Each of the twelve teeth in a 200 V servo motor's stator needs a carrier that insulates 64 turns of 0.56 mm wire and slides on from outside after winding, which makes 360,000 a year. With x measured radially from the motor's axis and z from mid-stack, the tooth is 6 mm wide and 35 mm long with 0.25 mm pegs at one end, free between a shoulder at x = 18.5 and a yoke at x = 32, and its neighbours stand at 30°. Two 1 mm solder pins stand at x = 32.4, y = ±3.5 and carry a connection board whose underside is at z = 23.2; the frame's bore limits everything to a radius of 37 mm, and resin later fills the slot.

The bobbin must be thin, since its walls take room from copper, yet hold two pins in line while they are soldered. Glass-filled flame-retardant PBT does both and moulds well at this quantity.

The barrel's wall is 0.8 mm at its inner end. The tunnel opens by 0.13 mm a side toward that end. This is draft for the core, and a lead-in as the bobbin goes onto the tooth from outside.

Both flanges stand beyond the wire. The inner one is 9.74 mm wide and the outer 16.5 mm, just inside the 30° sector, so neighbours clear by about 0.2 mm. The outer flange ends at z = 23.2 and supports the board.

A block reaches over the yoke to x = 33.7 and grips each pin over 3 mm. A channel through the flange leads the wire to each pin. Two slides form the winding space, so the flanges' inner faces have 0.6° of draft.

The model, in CadQuery:

```python
"""Bobbin."""

import math
import cadquery as cq

SHEET, SHEETS = 0.5, 70
STACK_L = SHEET * SHEETS
DIMPLE_H = 0.25
TOOTH_W = 6
TIP_X = 18.5
YOKE_X = 32
BOBBIN_WALL, BOBBIN_PLAY, BOBBIN_LEAN, FLANGE_DRAFT = 0.8, 0.05, 0.13, 0.6
BOBBIN_IN_W, BOBBIN_OUT_W, BOBBIN_IN_H, BOBBIN_OUT_H, BARREL_R = 9.74, 16.5, 3, 5.7, 1.1  # both flanges stand out beyond the wire
PIN_D = 1
PIN_X = 32.4
PIN_Y = 3.5
PIN_Z = 1
PIN_FIT = 0.01
BLOCK_X, BLOCK_W, BLOCK_H = 33.7, 10, 4  # carries the pins


def slope(depth, degrees):
    return depth * math.tan(math.radians(degrees))


BOBBIN_FROM, BOBBIN_TO = TIP_X + BOBBIN_PLAY, YOKE_X - BOBBIN_PLAY
TUNNEL_W, TUNNEL_L = TOOTH_W + BOBBIN_PLAY, STACK_L + 2 * (DIMPLE_H + BOBBIN_PLAY)
BARREL_W, BARREL_H = (size + 2 * (BOBBIN_LEAN + BOBBIN_WALL) for size in (TUNNEL_W, TUNNEL_L))
COIL_FROM = BOBBIN_FROM + BOBBIN_WALL + slope(BOBBIN_IN_W / 2, FLANGE_DRAFT)
COIL_TO = BOBBIN_TO - BOBBIN_WALL - slope(BOBBIN_OUT_W / 2, FLANGE_DRAFT)
BLOCK_TOP = STACK_L / 2 + BLOCK_H


def bobbin_body():
    """Barrel, both flanges and the block for the pins."""
    body = (
        cq.Workplane("XY", origin=(BOBBIN_FROM, 0, 0))
        .box(BOBBIN_TO - BOBBIN_FROM, BARREL_W, BARREL_H, centered=(False, True, True))
        .edges("|X")
        .fillet(BARREL_R)
    )
    for back, crest, width, height in ((BOBBIN_FROM, COIL_FROM, BOBBIN_IN_W, BOBBIN_IN_H), (BOBBIN_TO, COIL_TO, BOBBIN_OUT_W, BOBBIN_OUT_H)):
        edge = back + math.copysign(BOBBIN_WALL, crest - back)
        flange = (
            cq.Workplane("XY")
            .polyline([(back, -width / 2), (back, width / 2), (edge, width / 2), (crest, 0), (edge, -width / 2)])
            .close()
            .extrude(STACK_L / 2 + height, both=True)
        )
        body = body.union(flange)
    block = cq.Workplane("XY", origin=(BOBBIN_TO, 0, TUNNEL_L / 2)).box(
        BLOCK_X - BOBBIN_TO, BLOCK_W, BLOCK_TOP - TUNNEL_L / 2, centered=(False, True, False)
    )
    return body.union(block)


def tunnel_end(lean):
    return (
        cq.Sketch()
        .rect(TUNNEL_W + 2 * lean, TUNNEL_L + 2 * lean)
        .vertices()
        .fillet(BARREL_R - BOBBIN_WALL)
    )


# the tunnel's wide mouth leads onto the tooth
tunnel = (
    cq.Workplane("YZ", origin=(BOBBIN_FROM, 0, 0))
    .placeSketch(
        tunnel_end(BOBBIN_LEAN),
        tunnel_end(0).moved(cq.Location(cq.Vector(0, 0, BOBBIN_TO - BOBBIN_FROM))),
    )
    .loft(ruled=True)
)

pins = [(0, PIN_Y), (0, -PIN_Y)]
bobbin = (
    bobbin_body()
    .cut(tunnel)
    .copyWorkplane(cq.Workplane("XY", origin=(PIN_X, 0, BLOCK_TOP)))
    .pushPoints(pins)
    .rect(4, 1.6)
    .cutBlind(BOBBIN_OUT_H)  # the wire's way to its pin
    .pushPoints(pins)
    .hole(PIN_D - PIN_FIT, BLOCK_H - PIN_Z)
)

result = bobbin
```
